A server's steel cover needs many electrical contacts to the tray walls that it closes over, to keep radio noise in. Design the contact strip; sixteen are spread along the two sides of each cover, so we need 1,600,000 a year.

The strip is fixed to the inside of the cover's skirt. The tray's wall stands parallel to it, 1.2 mm away. Heights are from the server's underside: the skirt's lower edge is at 9.5 mm, the wall's top at 21.5 mm in the lowest places, and the cover's roof at 28.2 mm. The cover comes down over the wall and is lifted off again, perhaps a hundred times, and the contacts must neither snag nor need aligning. Up to 25 mm of length is free at each place. Both sheets are galvanised, and the air is dry.

In a gap of 1.2 mm only a thin leaf has useful travel, so I stamp the strip from 0.1 mm stainless 301 spring steel. It gets three separate fingers, 4.5 mm wide at 6.5 mm pitch, so that each follows the wall by itself. The whole strip is 17.5 mm long.

A flat foot 3.6 mm high is welded just above the skirt's lower edge. From there the fingers lean gently towards the wall and touch it near a height of 20 mm, 1.5 mm below its lowest top. As the cover comes down, the wall meets the sloping part first and presses the fingers back gradually. Above the contact the tips turn back towards the skirt, so no bare edge digs in when the cover is lifted.

The shape shown is the fitted one. The press bends the fingers further, and that extra bend gives the contact force. Inside radii are 0.6 mm, six thicknesses, so the hard strip does not crack.

CAD program (CadQuery, mm):

```python
"""Earthing spring. Welded inside a skirt, which is y = 0. Its fingers are bent further than they sit, and wipe on the tray's wall."""

import cadquery as cq

HEIGHT = 29
WALL_Y = 117.5
COVER_T = 0.8
COVER_HALF = 119.5
SKIRT_IN = COVER_HALF - COVER_T
EARTH_T = 0.1
EARTH_Z = (9.7, 13.3)
EARTH_CREST = 20
FINGERS, FINGER_W, FINGER_PITCH = 3, 4.5, 6.5


def bent(middle, t, width, radius=None):
    """A bent sheet about the middle line of its section; the inside radius is one thickness unless given."""
    radius = radius or t
    points = [cq.Vector(*p) for p in middle]
    runs = [(b - a).normalized() for a, b in zip(points, points[1:])]
    normals = [cq.Vector(-d.y, d.x) for d in runs]
    offsets = [
        (m + n) * (t / 2 / (1 + m.dot(n)))
        for m, n in zip(normals[:1] + normals, normals + normals[-1:])
    ]
    left = [p + o for p, o in zip(points, offsets)]
    right = [p - o for p, o in zip(points, offsets)]
    sheet = (
        cq.Workplane("YZ", origin=(-width / 2, 0, 0))
        .polyline([(p.x, p.y) for p in left + right[::-1]])
        .close()
        .extrude(width)
    )
    for i in range(1, len(points) - 1):
        inside, outside = left[i], right[i]
        if runs[i - 1].cross(runs[i]).z < 0:
            inside, outside = outside, inside
        for corner, r in ((inside, radius), (outside, radius + t)):
            sheet = sheet.edges(cq.selectors.NearestToPointSelector((0, corner.x, corner.y))).fillet(r)
    return sheet


h, gap, pitch = EARTH_T / 2, SKIRT_IN - WALL_Y, FINGER_PITCH
spring = bent(
    [(-h, EARTH_Z[0]), (-h, EARTH_Z[1]), (h - gap - 0.01, EARTH_CREST), (-gap / 2, EARTH_CREST + 2)],
    EARTH_T,
    (FINGERS - 1) * pitch + FINGER_W,
    6 * EARTH_T,
)
slots = (
    cq.Workplane("XY", origin=(0, 0, EARTH_Z[1] - 0.3))
    .rarray(pitch, 1, FINGERS - 1, 1)
    .rect(pitch - FINGER_W, 4 * gap)
    .extrude(HEIGHT)
)

result = spring.cut(slots)
```
